- Joins a robot's head to its frame, and holds a camera and a computer board.
- Datum: the robot's axis at floor level; the front is −y; mm.
- Frame: two posts, front faces at y −188, x 43 to 83 each side. M5 screws come through them from behind at x ±73, z 1,038 and 1,062.
- Head shell: its face leans back 14°, centred at (0, −216.5, 1,166). Four bosses for 3.5 tapping screws end 22 behind it, at x ±138, 48 below and 18 above centre.
- Computer board behind, M3: (±55, 47), (45, −23), (−55, −23) from the face's centre. The touchscreen's lead comes back at (−100, −12).
- Camera: 84 wide, looking 25° down, back at (0, −197, 1,033) on its lenses' axis. Two M3 threads in its underside, 9.5 below that axis and 12 ahead of its back, 60 apart; its lead goes back at z 1,052.
- Load: 2 kg head; 150 N on the face's centre.
- 2,000 a year.

Three planes at different angles have to keep their places to each other: posts, face and camera. One 3.04 mm sheet of 5052-H32 with three bends does that without joints to adjust.

A leg lies on the posts' front faces. At its top the sheet steps forward, then rises as a plate parallel to the face, 294 mm wide to reach the shell's bosses. At the leg's foot a shelf, 84 mm wide, bends out at the camera's angle.

A push of 150 N on the face acts 93 mm above the top of the leg. Over the 170 mm width there, that gives 13,950 / 262 = 53 MPa.

M5 nuts are pressed into the leg, so the closed head can be lowered on and screwed from behind. The board stands on pressed-in standoffs. One of two 36 × 44 windows passes the touchscreen's lead, and an 18 mm hole passes the camera's.

CAD program (FreeCAD, mm):

```python
"""Head carrier. A Z: upright on the frame's posts, a step forward, then a plate parallel to the face; the camera's shelf slopes from its foot. x and y are the robot's; z = 0 is the step's underside, 1,076 above the floor."""

import FreeCAD as App
import Part
from FreeCAD import Vector
from math import cos, radians, sin, tan

WALL = 3
CUP_HOLE = 3.9
CLEAR = {2.5: 2.9, 3: 3.4, 4: 4.5, 5: 5.5, 6: 6.6}  # ISO 273 medium
CLINCH = {4: (5.4, 7.9), 5: (6.4, 8.7)}  # hole and body of self-clinching nuts
COLUMN_BACK = 165
HEAD_LEAN = 14
HEAD_AT = (0, -216.5, 1166)
UP_CAMERA_Z = 1013
CARRIER_BOSSES, CARRIER_DEEP = [(x, y) for x in (-138, 138) for y in (-48, 18)], 22
UPRIGHT = (40, 20)
UPRIGHT_HOLE_X = 73
HEAD_CARRIER_T = 3.04
HEAD_CARRIER_BEND = 3.2
HEAD_CARRIER_ZS = (1038, 1062)
HEAD_CARRIER_STEP = 1076
CAMERA = (84, 34, 20)
LENS_LEN = 14
LENS_Z = 9.5
CAMERA_HOLE_X = 30
UP_CAMERA_TILT, CAMERA_HOLE_Y, SHELF_LEN, CAMERA_LEAD_Z, CAMERA_LEAD_WAY = 25, 12, 22, 1052, 18  # the upper camera looks down, and sees the floor from 0.75 m ahead
HEAD_BOARD_AT = (0, 12)
HEAD_BOARD_HOLES = [(-55, 35), (55, 35), (-45, -35), (55, -35)]
UPRIGHT_OUT = UPRIGHT_HOLE_X + UPRIGHT[1] / 2
COLUMN_Y = -COLUMN_BACK - WALL
HEAD_CARRIER_Y = COLUMN_Y - UPRIGHT[1] - HEAD_CARRIER_T  # its front face
TILT = radians(UP_CAMERA_TILT)
SHELF_Z = UP_CAMERA_Z + (CAMERA[1] + LENS_LEN) * sin(TILT) - (LENS_Z - HEAD_CARRIER_BEND) * cos(TILT)  # where the head carrier bends into the camera's shelf


def place(x, y, z, turn=0):
    """A placement at a point, turned by so many degrees about x."""
    return App.Placement(Vector(x, y, z), App.Rotation(Vector(1, 0, 0), turn))


UP_CAMERA = place(0, HEAD_CARRIER_Y - HEAD_CARRIER_BEND, SHELF_Z, UP_CAMERA_TILT) * place(0, 0, LENS_Z - HEAD_CARRIER_BEND)
HEAD = place(*HEAD_AT, 90 - HEAD_LEAN)


def flange(at, outward, width, t, r, height, angle=90, down=False):
    """A bend and its leg. at: the middle of the sheet's edge, on its underside; outward: degrees about z; height: of the leg's flat."""
    out = Vector(cos(radians(outward)), sin(radians(outward)), 0)
    across = Vector(sin(radians(outward)), -cos(radians(outward)), 0)
    up = Vector(0, 0, 1)
    way, a = -1 if down else 1, radians(angle)
    centre = Vector(*at) + up * (-r if down else t + r) - across * (width / 2)

    def on(radius, turn):
        return centre + out * (radius * sin(turn)) - up * (radius * way * cos(turn))

    leg = out * (height * cos(a)) + up * (height * way * sin(a))
    inner = Part.Arc(on(r, 0), on(r, a / 2), on(r, a)).toShape()
    flat = Part.makePolygon([on(r, a), on(r, a) + leg, on(r + t, a) + leg, on(r + t, a)])
    outer = Part.Arc(on(r + t, a), on(r + t, a / 2), on(r + t, 0)).toShape()
    end = Part.LineSegment(on(r + t, 0), on(r, 0)).toShape()
    profile = Part.Wire([inner] + flat.Edges + [outer, end])
    return Part.Face(profile).extrude(across * width)


HEAD_CARRIER_SCREWS = [(x, z) for x in (-UPRIGHT_HOLE_X, UPRIGHT_HOLE_X) for z in HEAD_CARRIER_ZS]
SHELF_SCREWS = [UP_CAMERA * place(x, -CAMERA_HOLE_Y, -LENS_Z - HEAD_CARRIER_T) for x in (-CAMERA_HOLE_X, CAMERA_HOLE_X)]
HEAD_STANDOFFS = [(HEAD_BOARD_AT[0] - x, HEAD_BOARD_AT[1] + y) for x, y in HEAD_BOARD_HOLES]  # the board faces backward

t, r, width, lean = HEAD_CARRIER_T, HEAD_CARRIER_BEND, 2 * UPRIGHT_OUT + 4, radians(HEAD_LEAN)
plate = place(0, 0, -HEAD_CARRIER_STEP) * HEAD * place(0, 0, -CARRIER_DEEP)
root = HEAD_AT[1] + (HEAD_CARRIER_STEP + t + r - HEAD_AT[2]) * tan(lean) + (CARRIER_DEEP + t + r) / cos(lean)
start = plate.inverse().multVec(Vector(0, root, t + r)).y

step = Part.makeBox(width, HEAD_CARRIER_Y - r - root, t, Vector(-width / 2, root, 0))
upright = flange((0, HEAD_CARRIER_Y - r, 0), 90, width, t, r, HEAD_CARRIER_STEP - SHELF_Z - r, down=True)
shelf = flange((0, 0, 0), -90, CAMERA[0], t, r, SHELF_LEN, 90 - UP_CAMERA_TILT)
shelf = shelf.transformed(place(0, HEAD_CARRIER_Y + t, SHELF_Z - HEAD_CARRIER_STEP, 90).toMatrix())
bend = flange((0, root, 0), -90, width, t, r, 5, 90 + HEAD_LEAN)

right = [(width / 2, start), (width / 2, start + 9), (147, -56), (147, 28), (84, 28), (62, 56)]
outline = [Vector(x, y, 0) for x, y in right + [(-x, y) for x, y in right[::-1]]]
face = Part.Face(Part.makePolygon(outline + outline[:1])).extrude(Vector(0, 0, -t))
face = face.makeFillet(5, [e for e in face.Edges if abs(e.CenterOfMass.x) > 140 and abs(e.Length - t) < 0.01])
cuts = []
for places, d in ((CARRIER_BOSSES, CUP_HOLE), (HEAD_STANDOFFS, 4.2)):
    cuts += [Part.makeCylinder(d / 2, t, Vector(x, y, -t)) for x, y in places]
for x in (-100, 100):
    window = Part.makeBox(36, 44, t, Vector(x - 18, -12 - 22, -t))
    cuts.append(window.makeFillet(8, [e for e in window.Edges if abs(e.Length - t) < 0.01]))
face = face.cut(cuts).transformed(plate.toMatrix())

part = step.multiFuse([upright, shelf, bend, face]).removeSplitter()

bores = []
for p in SHELF_SCREWS:
    bores.append(Part.makeCylinder(CLEAR[3] / 2, t).transformed((place(0, 0, -HEAD_CARRIER_STEP) * p).toMatrix()))
for places, d in ((HEAD_CARRIER_SCREWS, CLINCH[5][0]), ([(0, CAMERA_LEAD_Z)], CAMERA_LEAD_WAY)):
    bores += [Part.makeCylinder(d / 2, t, Vector(x, HEAD_CARRIER_Y, z - HEAD_CARRIER_STEP), Vector(0, 1, 0)) for x, z in places]

result = part.cut(bores).removeSplitter()
Part.show(result)
```
